- Job: the visible rim of a footed butter dish. It carries the food bowl, two lid pivots and three legs, and lets a domed lid roll through it.
- Datum: centre of the top face; front is −Y, pivots on X.
- Lid: shell of 49 mm inner and 50.4 mm outer radius about an axis 4.5 mm above the datum. It sweeps through the rim everywhere behind a line 10 mm ahead of the axis. Shut, its front edge rests on top; open, its edge stops under the front, 46 mm from the axis, and its handle dips 1 mm below the datum at the rear, out to a radius of 53.5 mm.
- Bowl: 80 mm wall hanging down, with a flat ledge at radius 41 to 43.3 mm. Centre it within 0.2 mm; it must lie stable before fixing.
- Pivot seats: 7.5 x 9.5 mm, centred 58.75 mm out.
- Legs: pads 20 mm wide at radius 55.5 to 62 mm, one at the rear, 120 degrees apart.
- Load: 20 N on the bowl, up to 12 N at the rear leg.
- Look: silver, with a beaded border.
- Finger access at the front: stay within 135 mm diameter.
- 20,000 a year.

The lid cuts the rim almost in two, so stiffness decides the form. I press it from 1.5 mm half-hard brass and never anneal it. The slot spans radii of 45 to 55 mm and ends 10.5 mm ahead of the axis, which leaves 3.6 mm inside the lid's shell and over 4 mm outside it. The handle of the open lid comes closer, to 1.5 mm from the slot's outer edge.

Behind the slot only 8.5 mm of rim is left above the rear leg. An edge turned down to 8 mm stiffens it, at 127 mm diameter.

Inside the slot a closed ring carries the bowl all round, so the bowl can't tip before it is soldered. The ring's lip slopes down 20 degrees, clear of the radius under the ledge, and its 80.3 mm hole centres the wall within 0.15 mm.

Low beads and a fine rib are struck into the top. There are 72 bead places, and the four under the seats stay flat. Slot and hole are pierced last, after the drawing and striking that would distort them.

CAD program (CadQuery, mm):

```python
"""Dish."""

from math import radians, sqrt, tan
import cadquery as cq

RIM_D = 127
EDGE_R = 2.7
DISH_T, EDGE_DEPTH = 1.5, 8  # half-hard sheet; the deep edge stiffens the strip that the rear leg stands under
RIB_D, RIB_W, RIB_H = 115, 1.4, 0.3
BEAD_CIRCLE, BEADS, BEAD_R, BEAD_H = 120.5, 72, 1.35, 0.7
SLOT_OUT, SLOT_END, SLOT_CORNER = 55, 10.5, 2.5
SLOT_IN = 45  # inside the slot the rim runs on as a closed ring, which carries the bowl all round
LIP_SLOPE, LIP_DROP, LIP_SINK = 20, 0.6, 1  # the ring's inner lip slopes down, clear of the radius under the bowl's ledge
BOWL_D = 80
HOLE_D = BOWL_D + 0.3  # the lip's edge centres the bowl by its wall, with a gap for solder
SEAT_W = 9.5


def plain_rim(under):
    """The solid below the rim's top face (under = 0) or a face parallel to it, with the rib but no beads."""
    return (
        cq.Workplane("XZ")
        .moveTo(0, -under)
        .lineTo((RIB_D - RIB_W) / 2, -under)
        .threePointArc((RIB_D / 2, RIB_H - under), ((RIB_D + RIB_W) / 2, -under))
        .lineTo(RIM_D / 2 - EDGE_R, -under)
        .tangentArcPoint((RIM_D / 2 - under, -EDGE_R), relative=False)
        .lineTo(RIM_D / 2 - under, -under - EDGE_DEPTH)
        .lineTo(0, -under - EDGE_DEPTH)
        .close()
        .revolve(360, (0, 0, 0), (0, 1, 0))
    )


def sunk_middle(under):
    """The hollow that is pressed into the dish's middle; its floor is pierced out at HOLE_D, and its slope is left as the lip."""
    slope = radians(LIP_SLOPE)
    brow = (HOLE_D / 2 + LIP_DROP / tan(slope) + under * tan(slope / 2), -under)
    foot = (brow[0] - LIP_SINK / tan(slope), -under - LIP_SINK)
    return (
        cq.Workplane("XZ")
        .polyline([(0, foot[1]), foot, brow, (SLOT_IN, -under), (SLOT_IN, DISH_T), (0, DISH_T)])
        .close()
        .revolve(360, (0, 0, 0), (0, 1, 0))
        .edges(cq.selectors.RadiusNthSelector(1))  # the brow
        .fillet(EDGE_R - under)
        .faces("<Z")
        .edges()  # the foot
        .fillet(EDGE_R - DISH_T + under)
    )


def dish_form(under):
    """The solid below the dish's top face (under = 0) or below its underside (under = DISH_T)."""
    r = BEAD_R - under / 3
    beads = (
        cq.Workplane("XY", origin=(0, 0, BEAD_H - under - r))
        .polarArray(BEAD_CIRCLE / 2, 180 / BEADS, 360, BEADS)
        .filter(lambda p: abs(p.toTuple()[0][1]) > SEAT_W / 2)
        .sphere(r, direct=cq.Vector(1, 0, 0), combine=False)
    )
    return plain_rim(under).cut(sunk_middle(under)).union(beads)


def opening():
    """The slot round the rear, between the beaded rim and its inner ring."""
    x_out = sqrt(SLOT_OUT**2 - SLOT_END**2)
    x_in = sqrt(SLOT_IN**2 - SLOT_END**2)
    return (
        cq.Workplane("XY", origin=(0, 0, -2 * DISH_T))
        .moveTo(-x_out, -SLOT_END)
        .threePointArc((0, SLOT_OUT), (x_out, -SLOT_END))
        .lineTo(x_in, -SLOT_END)
        .threePointArc((0, SLOT_IN), (-x_in, -SLOT_END))
        .close()
        .extrude(4 * DISH_T)
        .edges("|Z")
        .fillet(SLOT_CORNER)
    )


hole = cq.Workplane("XY", origin=(0, 0, -EDGE_DEPTH)).circle(HOLE_D / 2).extrude(2 * EDGE_DEPTH)

result = dish_form(0).cut(dish_form(DISH_T)).cut(opening()).cut(hole)
```
